An ROV claw closes by passing one jaw's blade through the other jaw. This is the jaw that receives it; 150 a year.

Datum: the claw's centre line (X 0, outward positive) and the arm's flange (Z 0). The pivot is a 4.15 mm shank at X 27.5, Z 10, in a slot 5.73 mm wide. A drive pin at X 18.75 rises from Z 14.6 to Z 31.9 to open the jaw; its block is 5.4 mm wide and 5.5 mm thick.

The incoming blade is 6.35 mm thick and may arrive 2.8 mm off the middle plane. Shut, its lower edge crosses this jaw's gripping edge at X 0, Z 95.5, where a hauled line pushes 317 N outward and 220 N forward; the block takes 3.4 kN.

No 6 mm line may slip between blade and jaw. Nearer the arm they meet at X 0. Sea water.

The receiving end is a fork, so the blade is held from both sides and the load stays in the middle plane. Its gap is 7.5 mm, 0.6 mm clear on each side of the blade, which no 6 mm line can enter.

The fork is 15.9 mm thick overall, so each prong keeps 4.2 mm behind its taper. Inside the tips a 20° taper widens the mouth to 13.1 mm. The round-edged blade still finds its way in when it comes 3.5 mm off the middle. The fork's floor lies 3.5 mm behind the crossing point.

I mill jaw and fork as one piece from thick 6061-T6 plate, which saves a joint at the loaded end, then hard anodise it. Behind the fork the jaw drops to 6.35 mm with two windows, to save weight.

The root is a 5.6 mm tongue. Its 5.5 mm slot points straight at the pivot, so the pin's travel gives 40.7° of swing.

CAD program (CadQuery, mm):

```python
"""Forked jaw, drawn flat: x is the brief's X, y is the brief's Z, and z runs across the thickness from the middle plane."""

from math import cos, hypot, radians, sin, sqrt, tan
import cadquery as cq

coat = 0.03
pivot_x, pivot_z = 27.5, 10
pin_x = 18.75
cam_angle = 27.5  # of the slots, with the jaws shut
stroke = 17.3  # opens the tips to 120
overtravel = 0.2  # the jaws meet before the blocks reach the slots' ends
lever = pivot_x - pin_x
pin_z = pivot_z + lever * tan(radians(cam_angle))
pin_shut = lever / cos(radians(cam_angle))  # from the pivot
pin_open = hypot(lever, pin_z + stroke - pivot_z)
jaw_t = 6.35
tongue_t = 5.6
edge_r = 1
lead_in = 0.3
back_centre, back_r = cq.Vector(-38, 45), 82.5  # outer edge
grip_centre, grip_r = cq.Vector(-48.5, 68.5), 55.5  # gripping edge
tip_r = 4.5
root_x, root_r = 27, 6.5
sole_x, sole_z, sole_r = 20.5, 2, 19  # the underside of the tongue leaves a deep wall under the cam slot
sole_angle, toe_r = 58, 1.5
back_rim, grip_rim, rib_w = 6, 5.5, 6.3
rib_centre, rib_r = cq.Vector(26.5, 15), 34  # underside of the rib between the windows
sill_centre, sill_r = cq.Vector(33.5, 55.5), 30.5  # floor of the rear window
window_r = 2.5
step_top, step_level, step_angle, step_r = 36, 20.5, 34, 10  # where the tongue begins
cam_w = 5.5
fork_t = 15.9
fork_gap = 7.5
cheek_y, cheek_angle = 77, 43  # the cheeks' rear edge, where it would cross the centre line
cheek_corner_r = 1.5
fork_floor, fork_floor_r = 10, 1.5  # ahead of that edge; it blends into the jaw's back
fork_rim = 5.5  # behind it
fork_lead_in = 1
taper_depth, taper_angle = 2.8, 20  # inside each prong's tip: it steers in a blade that comes 3.5 off the middle
taper_aim, taper_w = 30, 38  # the taper faces this far below the level, toward the blade as they meet
edge_runout, fork_runout = 1.5, 2.5  # edge cutters stop short of the cheeks and of the fork's floor
pin_d = 4.2  # the pivot bore, H7 once anodised; greased
pin_hole = pin_d + coat
block_flat = 3
far = 200  # reaches past every piece


def heading(angle):
    return cq.Vector(cos(radians(angle)), sin(radians(angle)))


pivot = cq.Vector(pivot_x, pivot_z)
cam_way = heading(180 - cam_angle)
cheek_way = heading(cheek_angle)
cheek_ahead = heading(cheek_angle + 90)
cam_near, cam_far = pin_shut - block_flat / 2 - overtravel, pin_open + block_flat / 2  # centres of the slot's round ends
taper_way = heading(180 + taper_aim)
taper_l = taper_depth / tan(radians(taper_angle))
knee = cq.Vector(sole_x - sole_r * tan(radians(sole_angle / 2)), sole_z)
toe = cq.Vector(0, sole_z + knee.x * tan(radians(sole_angle)))
crotch_z = grip_centre.y + sqrt(grip_r**2 - grip_centre.x**2)  # where the gripping edges cross


def crossing(a, ra, b, rb):
    """Where two circles cross, left of the line from centre a to centre b."""
    way, apart = (b - a).normalized(), (b - a).Length
    along = (ra**2 - rb**2 + apart**2) / (2 * apart)
    return a + way * along + cq.Vector(-way.y, way.x) * sqrt(ra**2 - along**2)


def toward(centre, point, r):
    return centre + (point - centre).normalized() * r


def midway(centre, r, start, end):
    """The middle of the shorter arc from start to end."""
    return toward(centre, (start + end) * 0.5, r)


def slab(sketch, thickness):
    """A sketch extruded evenly about the middle plane."""
    return cq.Workplane("XY", origin=(0, 0, -thickness / 2)).placeSketch(sketch).extrude(thickness)


tip = crossing(grip_centre, grip_r + tip_r, back_centre, back_r - tip_r)


def jaw_outline():
    """A crescent: gripping edge, tip, back, heel, root, sole and the straight edge on which the jaws meet."""
    widest = back_centre + cq.Vector(back_r, 0)
    root = cq.Vector(root_x, sole_z + root_r)
    heel_r = ((widest - root).Length ** 2 - root_r**2) / (2 * (widest.x - root_x - root_r))
    heel_centre = widest - cq.Vector(heel_r, 0)
    heel_end = toward(heel_centre, root, heel_r)
    root_end = cq.Vector(root_x, sole_z)
    throat = cq.Vector(0, 2 * grip_centre.y - crotch_z)
    grip_end = toward(grip_centre, tip, grip_r)
    nose_end = toward(back_centre, tip, back_r)
    outline = (
        cq.Workplane("XY")
        .moveTo(throat.x, throat.y)
        .threePointArc(midway(grip_centre, grip_r, throat, grip_end), grip_end)
        .threePointArc(midway(tip, tip_r, grip_end, nose_end), nose_end)
        .threePointArc(midway(back_centre, back_r, nose_end, widest), widest)
        .threePointArc(midway(heel_centre, heel_r, widest, heel_end), heel_end)
        .threePointArc(midway(root, root_r, heel_end, root_end), root_end)
        .lineTo(knee.x, knee.y)
        .lineTo(toe.x, toe.y)
        .close()
    )
    return (
        cq.Sketch()
        .face(outline.val())
        .vertices(cq.selectors.NearestToPointSelector(knee.toTuple()))
        .fillet(sole_r)
        .reset()
        .vertices(cq.selectors.NearestToPointSelector(toe.toTuple()))
        .fillet(toe_r)
        .reset()
    )


def above_step():
    """The zone beyond the line where the jaw thins to its tongue."""
    slope = tan(radians(step_angle))
    overrun = 10
    bend = cq.Vector((step_top - step_level) / slope, step_level)
    zone = cq.Wire.makePolygon(
        [
            cq.Vector(-overrun, step_top + overrun * slope),
            bend,
            cq.Vector(back_centre.x + back_r + overrun, step_level),
            cq.Vector(far, far),
            cq.Vector(-far, far),
        ],
        close=True,
    )
    return (
        cq.Sketch()
        .face(zone)
        .vertices(cq.selectors.NearestToPointSelector(bend.toTuple()))
        .fillet(step_r)
        .reset()
    )


def ahead_of_cheek_edge(distance):
    middle = cq.Vector(0, cheek_y) + cheek_ahead * distance
    start, end = middle - cheek_way * (far / 2), middle + cheek_way * (far / 2)
    return cq.Wire.makePolygon([start, end, end + cheek_ahead * far, start + cheek_ahead * far], close=True)


def rear_window():
    outer_r = back_r - back_rim
    point = crossing(rib_centre, rib_r, sill_centre, sill_r)
    top = crossing(back_centre, outer_r, rib_centre, rib_r)
    foot = crossing(sill_centre, sill_r, back_centre, outer_r)
    window = (
        cq.Workplane("XY")
        .moveTo(point.x, point.y)
        .threePointArc(midway(rib_centre, rib_r, point, top), top)
        .threePointArc(midway(back_centre, outer_r, top, foot), foot)
        .threePointArc(midway(sill_centre, sill_r, foot, point), point)
        .close()
    )
    return cq.Sketch().face(window.val()).vertices().fillet(window_r).reset()


def front_window(forked):
    outer_r, inner_r, lower_r = back_r - back_rim, grip_r + grip_rim, rib_r + rib_w
    inner = crossing(grip_centre, inner_r, rib_centre, lower_r)
    apex = crossing(grip_centre, inner_r, back_centre, outer_r)  # under the fork
    outer = crossing(back_centre, outer_r, rib_centre, lower_r)
    outline = (
        cq.Workplane("XY")
        .moveTo(inner.x, inner.y)
        .threePointArc(midway(grip_centre, inner_r, inner, apex), apex)
        .threePointArc(midway(back_centre, outer_r, apex, outer), outer)
        .threePointArc(midway(rib_centre, lower_r, outer, inner), inner)
        .close()
    )
    window = cq.Sketch().face(outline.val())
    if forked:
        window = window.face(ahead_of_cheek_edge(-fork_rim), mode="s")
    return window.vertices().fillet(window_r).reset()


def cam_slot():
    middle = pivot + cam_way * ((cam_near + cam_far) / 2)
    return (
        cq.Workplane("XY", origin=(0, 0, -jaw_t))
        .pushPoints([(middle.x, middle.y)])
        .slot2D(cam_far - cam_near + cam_w, cam_w, -cam_angle)
        .extrude(2 * jaw_t)
    )


def cheek_outline():
    return (
        jaw_outline()
        .face(ahead_of_cheek_edge(0), mode="i")
        .vertices(cq.selectors.DirectionMinMaxSelector(cheek_ahead, False))
        .fillet(cheek_corner_r)
        .reset()
    )


def fork_web():
    """What the fork's gap leaves of the outline."""
    return (
        jaw_outline()
        .face(ahead_of_cheek_edge(fork_floor), mode="s")
        .vertices(">Y")
        .fillet(fork_floor_r)
        .reset()
    )


def fork_mouth():
    """The wedge that tapers both prongs."""
    section = cq.Plane(origin=tip + taper_way * tip_r, xDir=taper_way, normal=heading(90 + taper_aim))
    return (
        cq.Workplane(section)
        .workplane(offset=-taper_w / 2)
        .polyline([
            (-taper_l, -fork_gap / 2),
            (taper_l, -fork_gap / 2 - 2 * taper_depth),
            (taper_l, fork_gap / 2 + 2 * taper_depth),
            (-taper_l, fork_gap / 2),
        ])
        .close()
        .extrude(taper_w)
    )


def jaw_plate(forked):
    """What both jaws share: the windowed frame, and the tongue with its cam slot and pivot bore."""
    body = (
        slab(jaw_outline(), jaw_t)
        .cut(slab(rear_window(), 2 * jaw_t))
        .cut(slab(front_window(forked), 2 * jaw_t))
        .faces("|Z")
        .edges()
        .fillet(edge_r)
        .intersect(slab(above_step(), 2 * jaw_t))
    )
    tongue = jaw_outline().push([(pivot_x, pivot_z)]).circle(pin_hole / 2, mode="s").reset()
    return (
        slab(tongue, tongue_t)
        .faces("|Z")
        .edges()
        .chamfer(lead_in)
        .cut(cam_slot())
        .cut(slab(above_step(), 2 * jaw_t))
        .union(body)
    )


gap = slab(jaw_outline(), fork_gap).cut(slab(fork_web(), fork_gap))
jaw = (
    slab(cheek_outline(), fork_t)
    .faces("|Z")
    .edges()
    .fillet(edge_r)
    .union(jaw_plate(forked=True))
    .union(slab(jaw_outline().face(ahead_of_cheek_edge(-edge_runout), mode="i"), jaw_t))
    .cut(slab(cq.Sketch().face(ahead_of_cheek_edge(fork_floor + fork_runout)), fork_gap))
    .edges("%CIRCLE")
    .filter(lambda e: abs(abs(e.Center().z) - fork_gap / 2) < 1e-4)
    .chamfer(fork_lead_in)
    .cut(gap)
    .cut(fork_mouth())
)

result = jaw
```
